Each of our rotors has two folding blades, and this part carries them on the motor. Eight a year.

Datum: the motor's top face, on its axis. There the motor has a 30 mm hub, a centring head 14 mm across and 4 mm high, and four M3 threads on a 22 mm circle. Outside the hub the motor's top lies 3 mm lower.

The blades pivot at 38 mm from the axis on 6 mm shoulder screws. Each blade root is 22 mm wide and 8 mm thick, with a 1 mm friction washer above and below. Under each pivot sits an M5 locknut 6.2 mm high. A flat plate closes the top and shares the pivots' load. Blades must swing 90° either way and stop there.

A blade weighs 50 g, with its mass centre about 150 mm out. At 4,700 rpm it pulls 0.05 × 0.15 × 492² = 1.8 kN. Outdoors, wet.

The pull of 1.8 kN a blade and the need for true pivots call for metal. At eight a year I mill it from 6061 bar in two set-ups.

In plan it is a slot shape, 100 × 24 mm. A central foot 28 mm long stands on the hub. Outside it the underside is cut back by 6.5 mm, which makes room for the locknuts. The arms that remain are 4 mm thick. Above them the blade space is 10 mm high: 8 for the root and 2 for the washers.

The block between the blades ends 26.9 mm from the axis, 0.1 mm short of the roots. When a blade is folded, its flat side meets that face, which is the 90° stop.

The plate on top takes about half the pull. The other 0.9 kN puts 13 MPa on the section beside the 6 mm bore, 18 × 4 mm. A 14.1 mm bore centres the yoke on the shaft's head. Two 8 mm holes go through the block.

The part in build123d (millimetres):

```python
"""Blade yoke."""

import math
from build123d import *

ADD, CUT = Mode.ADD, Mode.SUBTRACT
BASE = (Align.CENTER, Align.CENTER, Align.MIN)
SIDES = (1, -1)


def polar(r, angle):
    return r * math.cos(math.radians(angle)), r * math.sin(math.radians(angle))


def ring(r, count, start=0):
    return [polar(r, start + 360 * k / count) for k in range(count)]


CLEAR = {2.2: 2.5, 2.9: 3.2, 3: 3.4, 4: 4.5, 4.2: 4.5, 5: 5.5, 6: 6.6, 10: 10.2, 12: 12.3}
SHAFT_HEAD = 14
HUB_SCREWS = ring(11, 4, 45)  # four M3 on a 22 circle
PROP_R = 350
BLADE_PIVOT = 38
ROOT_W = 22
ROOT_T = 8
WASHER_T = 1
YOKE_W, YOKE_FOOT, YOKE_FOOT_H, YOKE_ARM_T, YOKE_PILOT = 24, 28, 6.5, 4, SHAFT_HEAD + 0.1
YOKE_SEAT = YOKE_FOOT_H + YOKE_ARM_T
YOKE_H, YOKE_BLOCK = YOKE_SEAT + ROOT_T + 2 * WASHER_T, BLADE_PIVOT - ROOT_W / 2 - 0.1
YOKE_HOLES = [(s * 20, 0) for s in SIDES]
YOKE_HOLE_D = 8
BLADE_PIVOTS, BLADE_BORE = [(s * BLADE_PIVOT, 0) for s in SIDES], 6


def rod(d, start, end, at=((0, 0),), plane=Plane.XY, mode=ADD):
    with Locations(*[plane.location * Pos(x, y, min(start, end)) for x, y in at]):
        Cylinder(d / 2, abs(end - start), align=BASE, mode=mode)


def holes(d, start, end, at=((0, 0),), plane=Plane.XY):
    rod(d, start, end, at, plane, CUT)


def block(x, y, z, mode=ADD):
    """A box between the limits given on each axis; a single number is a size about zero."""
    limits = [sorted(v) if isinstance(v, (tuple, list)) else (-v / 2, v / 2) for v in (x, y, z)]
    with Locations(tuple(low for low, _ in limits)):
        Box(*[high - low for low, high in limits], align=Align.MIN, mode=mode)


def yoke_plan():
    with BuildSketch() as plan:
        SlotCenterToCenter(2 * BLADE_PIVOT, YOKE_W)
    return plan.sketch


with BuildPart() as yoke:
    extrude(yoke_plan(), YOKE_H)
    for s in SIDES:
        block((s * YOKE_BLOCK, s * PROP_R), YOKE_W, (YOKE_SEAT, YOKE_H), CUT)
        block((s * YOKE_FOOT / 2, s * PROP_R), YOKE_W, (0, YOKE_FOOT_H), CUT)
    holes(YOKE_PILOT, 0, YOKE_H)
    holes(YOKE_HOLE_D, 0, YOKE_H, YOKE_HOLES)
    holes(CLEAR[3], 0, YOKE_H, HUB_SCREWS)
    holes(BLADE_BORE, 0, YOKE_H, BLADE_PIVOTS)

result = yoke.part
```
